This is the upright steering post of a 28 kg aircraft's nose leg. Datum: the pivot of the wheel's rocker, z up the post, which leans back 5°.

- It turns 30° each way in two plain bushes of 12 mm bore, between z 162 and 200. The lower bush's flange, at z 162, takes the ground load.
- A tiller, 8 mm thick with a 12 mm bore, sits from z 200.2 to 208.2 and passes up to 12.5 N m, when its servo stalls at full lock. A 3 mm dowel locks it, square through the post's axis at z 204.2, with its front end 25° to the left of straight ahead when the wheel is straight.
- At the foot, 10 mm is left between two stop plates. They are located by the 8 mm pivot pin and a 5 mm dowel at z 20. The plates reach up to z 27.5.
- An M5 screw at z 134, fore and aft, anchors a spring of 266 N.
- At full load the wheel meets the ground about 79 mm below the pivot: 180 N upward, 62 mm ahead of the axis, and 108 N sideways.
- The dowels must stay in without glue or clips. 100 a year.

The hardest place is the journal at the lower bush. The side force gives 108 N x 0.241 m = 26 N m and the ground load, 83 mm ahead of the journal on the leaning post, 15 N m, at right angles to each other, so together 30 N m. On a 12 mm journal that is about 177 MPa. I choose 7075-T6, which leaves a factor of nearly three where 6061 would leave 1.6.

The post is turned from 18 mm bar. Its step down to the 11.96 mm journal, at z 162, is the shoulder that rests on the bush. The journal runs on to z 210, through the tiller.

Two flats milled up to z 28 leave the foot 10 mm thick between the stop plates. The cross holes follow: 8 mm for the pivot, and M5 right through at z 134.

The dowel holes are 4.98 and 2.98 mm, 0.02 mm under size, so the dowels hold by their fit.

The model, in FreeCAD:

```python
"""Nose post."""

import FreeCAD as App
import Part
from FreeCAD import Vector

POST_D, POST_FOOT, FOOT_W, FOOT_TOP = 18, -7.5, 10, 28
POST_SHOULDER, POST_TOP, JOURNAL_D, ANCHOR_Z, ANCHOR_D = 162, 210, 11.96, 134, 5
CHEEK_DOWEL_D = 5
CHEEK_DOWEL_Z = 20
STEER_BLOCK = (28, 44, 36)
TILLER_T = 8
TILLER_PIN, TILLER_PIN_TURN = (3, 24), 25  # a cross dowel takes the steering torque
DOWEL_GRIP = 0.02  # the nose leg's dowels stay in by their fit alone: their holes are reamed this much under size


def rod(start, end, diameter):
    start, end = Vector(*start), Vector(*end)
    return Part.makeCylinder(diameter / 2, (end - start).Length, start, end - start)


def turned(*corners):
    """A piece about z, from the radius and height of its corners."""
    points = [Vector(x, 0, z) for x, z in corners]
    profile = Part.Face(Part.makePolygon(points + points[:1]))
    return profile.revolve(Vector(0, 0, 0), Vector(0, 0, 1), 360)


CHEEK_DOWEL_HOLE, TILLER_PIN_HOLE = (round(d - DOWEL_GRIP, 2) for d in (CHEEK_DOWEL_D, TILLER_PIN[0]))
TILLER_Z = POST_SHOULDER + STEER_BLOCK[2] + 2.2


def tiller_pin_hole():
    half = TILLER_PIN[1] / 2 + 0.5
    hole = rod((-half, 0, 0), (half, 0, 0), TILLER_PIN_HOLE)
    return hole.rotated(Vector(0, 0, 0), Vector(0, 0, 1), TILLER_PIN_TURN)


r, j = POST_D / 2, JOURNAL_D / 2
bar = turned((0, POST_FOOT), (r - 0.3, POST_FOOT), (r, POST_FOOT + 0.3), (r, POST_SHOULDER - 0.3), (r - 0.3, POST_SHOULDER), (j, POST_SHOULDER),
             (j, POST_TOP - 0.5), (j - 0.5, POST_TOP), (0, POST_TOP))
post = bar
for y in (FOOT_W / 2, -FOOT_W / 2 - 10):
    post = post.cut(Part.makeBox(30, 10, 40, Vector(-15, y, FOOT_TOP - 40)))
post = post.cut(rod((0, -r, 0), (0, r, 0), 8))
post = post.cut(rod((0, -r, CHEEK_DOWEL_Z), (0, r, CHEEK_DOWEL_Z), CHEEK_DOWEL_HOLE))
post = post.cut(tiller_pin_hole().translated(Vector(0, 0, TILLER_Z + TILLER_T / 2)))
post = post.cut(rod((-r - 1, 0, ANCHOR_Z), (r + 1, 0, ANCHOR_Z), ANCHOR_D))  # M5

result = post.removeSplitter()
Part.show(result)
```
